We need the fork that joins an air cylinder's rear cap to a machine bracket, 4,000 a year. Take the cap face as datum, centred on its spigot.

- **Cap:** aluminium, 65 mm square, which you stay within. Spigot 40 d11, 4 mm high. M8 threads, 16 mm deep, on a 46.5 mm square, for M8 × 20 socket-head screws driven from the fork side.
- **Pin:** 11.94 mm, greased, turning in 12 H9 bores. Its axis is 27 ± 0.2 mm above the datum, parallel to one side of the cap.
- **Eye on the pin:** up to 31.8 mm wide and 15 mm in radius, edges broken 0.5 mm. The fork is 32 H14 inside and 60 h14 outside, and must stay so if any coating rubs off.
- **Bracket base:** leaves 15 mm beyond the pin axis.

The pin pulls and pushes with 1,960 N square to the cap; keep a factor of 3 on yield. The plant is damp. Stay under 400 g.

The ears and the screws compete for the same band, 16 to 30 mm from the centre. I make each ear about 26 mm wide and stand it between two screws.

Milling this from solid would waste some 70% of the block, so it is sand cast in ductile iron, ears down, with 1° of draft. The bores run across the draw and are drilled from solid.

The plate is 11.5 mm thick in the middle, with a 5 mm recess that clears the spigot. Its corners are cast at 8 mm and spot-faced to 6.5 mm, which gives the screws 13.5 mm of thread. In pull, 490 N a screw on a 7.5 mm lever puts about 35 MPa in a 15 × 6.5 mm strip, against a yield of about 250 MPa.

Paint keeps off the damp. The ear faces are milled to 32.4 and 59.6 mm, so the fork is within limits painted or bare. The pivot bores and the recess stay unpainted.

The model, in build123d:

```python
"""Clevis body."""

from math import cos, radians, sin, tan
from build123d import *

BOLT_PITCH = 46.5
BOLT_D = 9
SEAT_D = 15  # DIN 974-1, for the head of an ISO 4762 M8 screw
SEAT_Z = 6.5
RECESS_D = 40  # H11, over the cap's spigot
RECESS_DEPTH = 5
MOUTH_CHAMFER = 0.5  # on the bolt holes; the same on the recess and all four mouths of the pivot bore
PIVOT_Z = 27
BORE_D = 12  # H9
GAP = 32  # H14
OVER_EARS = 60  # h14
PAINT_ROOM = 0.2  # off each ear face: bare or painted, gap and width lie within H14 and h14
INNER_Y = GAP / 2 + PAINT_ROOM
OUTER_Y = OVER_EARS / 2 - PAINT_ROOM
EAR_R = 13
THROAT = 15  # clear from the pivot toward the plate
ROOT_Z = PIVOT_Z - THROAT - PAINT_ROOM  # foot of the milled ear faces
ROOT_R = 0.5
PLATE = 64
PLATE_T = 11.5
CORNER_T = 8
CORNER_R = 8
RIM_R = 1.5
POCKET_R = 9
POCKET_DRAFT = 15
POCKET_FILLET = 2
EAR_TAPER = 1
EAR_EDGE_R = 3
EAR_FILLET = 3
DRAFT = 1
STOCK = 1.75  # machining stock; draft thins it to about 1 at the ears' tips


def make_casting():
    """The body as cast. The finished back face is z = 0, the ears point to +z, the pivot lies along y."""
    with BuildPart() as ear:
        with BuildSketch(Plane.XZ):
            with BuildLine():
                flank = (EAR_R * cos(radians(EAR_TAPER)), PIVOT_Z + EAR_R * sin(radians(EAR_TAPER)))
                foot = flank[0] + flank[1] * tan(radians(EAR_TAPER))
                sides = Polyline(flank, (foot, 0), (-foot, 0), (-flank[0], flank[1]))
                ThreePointArc(sides @ 0, (0, PIVOT_Z + EAR_R), sides @ 1)
            make_face()
        extrude(amount=PLATE, both=True)
        with BuildSketch(Plane.YZ):
            with Locations(((GAP + OVER_EARS) / 4, 0)):
                Trapezoid((OVER_EARS - GAP) / 2 + 2 * STOCK, PLATE, 90 - DRAFT, align=(Align.CENTER, Align.MIN))
        extrude(amount=PLATE, both=True, mode=Mode.INTERSECT)
        cheeks = ear.faces().sort_by(Axis.Y)
        fillet([e for e in cheeks[0].edges() + cheeks[-1].edges() if e.center().Z > 1], EAR_EDGE_R)

    with BuildPart() as casting:
        # Slab with four lowered corners, oversize until its blends are on
        Box(PLATE + CORNER_R, PLATE + CORNER_R, PLATE_T, align=(Align.CENTER, Align.CENTER, Align.MIN))
        pocket = PLATE - BOLT_PITCH + 2 * POCKET_R
        with BuildSketch(Plane.XY.offset(PLATE_T)):
            with GridLocations(PLATE, PLATE, 2, 2):
                RectangleRounded(pocket, pocket, POCKET_R)
        extrude(amount=CORNER_T - PLATE_T, taper=POCKET_DRAFT, mode=Mode.SUBTRACT)
        fillet([e for e in casting.edges().filter_by(Plane.XY) if max(abs(e.center().X), abs(e.center().Y)) < PLATE / 2], POCKET_FILLET)
        # Ears, blended into the slab
        add([ear.part, ear.part.mirror(Plane.XZ)])
        fillet(casting.edges(Select.NEW).filter_by_position(Axis.Z, CORNER_T, ROOT_Z), EAR_FILLET)
        # Drafted outline with a rounded front edge
        extrude(casting.faces().sort_by(Axis.Z)[0], STOCK)
        with BuildSketch(Plane.XY.offset(-STOCK)):
            RectangleRounded(PLATE, PLATE, CORNER_R)
        extrude(amount=PLATE, taper=DRAFT, mode=Mode.INTERSECT)
        fillet(casting.edges(Select.NEW).filter_by_position(Axis.Z, SEAT_Z, PIVOT_Z), RIM_R)
    return casting.part


with BuildPart() as body:
    add(make_casting())
    split(bisect_by=Plane.XY)
    # Both faces of each ear
    with BuildSketch(Plane.YZ):
        with Locations((0, ROOT_Z)), GridLocations(OUTER_Y + INNER_Y, 0, 3, 1):
            RectangleRounded(2 * INNER_Y, PLATE, ROOT_R, align=(Align.CENTER, Align.MIN))
    extrude(amount=PLATE, both=True, mode=Mode.SUBTRACT)
    with Locations(Plane.XZ * Pos(0, PIVOT_Z)):
        Hole(BORE_D / 2)
    # Bolt holes with their seats, and the recess
    with Locations((0, 0, PLATE_T)), GridLocations(BOLT_PITCH, BOLT_PITCH, 2, 2):
        CounterBoreHole(BOLT_D / 2, SEAT_D / 2, PLATE_T - SEAT_Z)
    with BuildSketch():
        Circle(RECESS_D / 2)
    extrude(amount=RECESS_DEPTH, mode=Mode.SUBTRACT)
    # Mouths of the pivot bore, the bolt holes and the recess
    rims = body.edges().filter_by(GeomType.CIRCLE).filter_by(lambda e: e.is_closed)
    mouths = [e for e in rims if round(2 * e.radius) in (BORE_D, BOLT_D) or e.arc_center.Z < MOUTH_CHAMFER]
    chamfer(mouths, MOUTH_CHAMFER)

result = body.part
```
